Design the rear rail at cupboard-floor level in a wide dresser. Datums are the centreline, the rail's rear face and the top of the cupboard floor.

Posts stand at ±748 mm, with 8 mm bores 13 mm deep, 10 and 25 mm forward and 9 mm down. Two stiles, 18 × 35 mm, stand on the rail at ±366 mm, and one upright of that section supports it at the centre, 18 mm down. All have end bores 10 and 25 mm forward. The floor is a 12 mm deck, flush with the rail's top, whose rear edge lies 35.2 mm forward. A 12 mm back panel, 888 mm high, covers the rear face. It has 4 mm holes at ±140, ±420 and ±700 mm, 9 mm down.

Each stile brings down up to 350 N. An open drawer tries to lift the deck's rear edge with about 50 N. The yearly number is 1,000.

Two things hang on this rail: a deck that must be held both down and up, and stiles that land between its supports. It is moulded from pine, 18 × 45 mm in section and 1496 mm long.

A rebate 10 mm wide and 12 mm deep along the upper front edge takes the deck flush. The 6 mm ledge under it carries the deck, and glue along the whole rebate resists the drawer's lift.

An 18 mm rail would bend under the stiles, so it borrows the tall back panel's stiffness. Six screws, 3.5 × 30 mm, tie the two together, but not in equal shares. The one 54 mm outboard of each stile takes about 350 × 226 / 280 = 280 N, and the next one inboard about 70 N. Such a screw, through 12 mm of board into pine, gives way sideways at roughly 500 N, so it holds, with less than twofold in hand. Their 2.5 mm pilots are 19 mm deep. Dowel bores are 8 mm: 19 mm deep in the end grain, and 13 mm deep across the grain under the stiles and over the upright.

The model, in FreeCAD:

```python
"""Rear cupboard rail."""

import FreeCAD as App
import Part
from FreeCAD import Vector

WIDTH = 1670
SIDES = (-1, 1)  # left and right
OVERHANG = 25
POST_W = 62
POST_X = WIDTH / 2 - OVERHANG - POST_W  # inner faces of the posts
RAIL_T, RAIL_D, SETBACK = 18, 35, 12
PLY = 12
LEDGE = 10
PARTITION_X = 366
BACK_T = SETBACK
BACK_SCREW_X = range(-700, 701, 280)
DOWEL_D, DOWEL_L, DOWEL_CROSS = 8, 30, 12  # the rest of a dowel is in end grain
FLAT_DOWELS = [(10, -RAIL_T / 2), (RAIL_D - 10, -RAIL_T / 2)]  # from a rail's outer top edge
PILOT = 2.5
BACK_SCREW = 30


def dowel_holes(places, face, direction):
    """Holes for uprights dowelled to the rail at these values of x."""
    return [
        Part.makeCylinder(DOWEL_D / 2, DOWEL_CROSS + 1, Vector(x, y, face), direction)
        for x in places
        for y, _ in FLAT_DOWELS
    ]


def cupboard_rail():
    """Its outer top edge lies on the x axis."""
    profile = Part.makePolygon([
        Vector(-POST_X, y, z)
        for y, z in [
            (0, -RAIL_T),
            (RAIL_D + LEDGE, -RAIL_T),
            (RAIL_D + LEDGE, -PLY),
            (RAIL_D, -PLY),
            (RAIL_D, 0),
            (0, 0),
            (0, -RAIL_T),
        ]
    ])
    rail = Part.Face(profile).extrude(Vector(2 * POST_X, 0, 0))
    holes = [
        Part.makeCylinder(
            DOWEL_D / 2,
            DOWEL_L - DOWEL_CROSS + 1,
            Vector(s * POST_X, y, z),
            Vector(-s, 0, 0),
        )
        for s in SIDES
        for y, z in FLAT_DOWELS
    ]
    holes += dowel_holes([-PARTITION_X, PARTITION_X], 0, Vector(0, 0, -1))
    holes += dowel_holes([0], -RAIL_T, Vector(0, 0, 1))
    return rail.cut(holes)


back_screws = [
    Part.makeCylinder(
        PILOT / 2,
        BACK_SCREW - BACK_T + 1,
        Vector(x, 0, -RAIL_T / 2),
        Vector(0, 1, 0),
    )
    for x in BACK_SCREW_X
]

result = cupboard_rail().cut(back_screws)
Part.show(result)
```
